This is the middle layer of a wheel's rim: one segment between two spokes. The wheel is a wall ornament, kept indoors at 30 to 70% humidity.

Datum: the wheel's centre, with angles from the segment's middle. The spokes lie at 30 degrees to either side. Each has a block 20 mm square, running from 74 to 111 mm from the centre; stay within that length. Face rings, 81 to 102 mm in radius, are glued on in front and behind. The blocks are let 1 mm into each ring.

The rings have 3.4 mm holes for 3 mm wood screws at radius 91.5 mm: in front at 13 degrees to either side, behind at 6 degrees. The screws reach 15 mm in from the front and 11 mm from behind.

The top segment may have to pass the whole load to the wall fitting: 65 N down and 32 N outward. Yearly need: 6,000.

The blocks are 20 mm thick and go 1 mm into each ring, so the felloe must be 18 mm thick. It is routed from planed rosewood board with the grain along its chord. Over 60 degrees the rim then never turns more than 30 degrees from the grain.

Its ends are cut parallel to the spokes, 10.1 mm from their axes. That leaves 0.1 mm for glue against each block, and lets the felloe drop in from the front once all spokes are in place.

The radii are 77 and 109.5 mm. The felloe thus shows as a step on both sides of the rings, and the blocks stand slightly proud of it.

Four 2.1 mm pilots go right through, so one drilling serves both faces. Front and rear screws are 7 degrees apart, about 11 mm, and can't meet.

CAD program (OpenSCAD, mm):

```openscad
// Felloe.

$fn = 96;
ARC_STEPS = 48;  // facets along each long arc

SPOKES = 6;
PITCH = 360 / SPOKES;
GLUE = 0.1;
RING_IN = 81;
RING_OUT = 102;
FELLOE_IN = 77;
FELLOE_OUT = 109.5;
FELLOE_T = 18;
BLOCK = 20;
SCREW_CIRCLE = (RING_IN + RING_OUT) / 2;
FRONT_SCREW = 13;  // degrees from a felloe's middle
REAR_SCREW = 6;  // degrees from a felloe's middle
RING_PILOT = 2.1;

function polar(radius, angle) = [radius * cos(angle), radius * sin(angle)];

// Degrees from the felloe's middle to its end, which lies flat against a block.
function half_angle(radius) = PITCH / 2 - asin((BLOCK / 2 + GLUE) / radius);

function screw_places(angles) =
    [for (a = angles, side = [-1, 1]) polar(SCREW_CIRCLE, 90 + side * a)];

function arc(radius, start, end) =
    [for (i = [0 : ARC_STEPS]) polar(radius, start + (end - start) * i / ARC_STEPS)];

inner = half_angle(FELLOE_IN);
outer = half_angle(FELLOE_OUT);

module felloe() {
    linear_extrude(height = FELLOE_T)
        difference() {
            polygon(concat(
                arc(FELLOE_OUT, 90 - outer, 90 + outer),
                arc(FELLOE_IN, 90 + inner, 90 - inner)
            ));
            for (p = screw_places([FRONT_SCREW, REAR_SCREW]))
                translate(p)
                    circle(d = RING_PILOT);
        }
}

felloe();
```
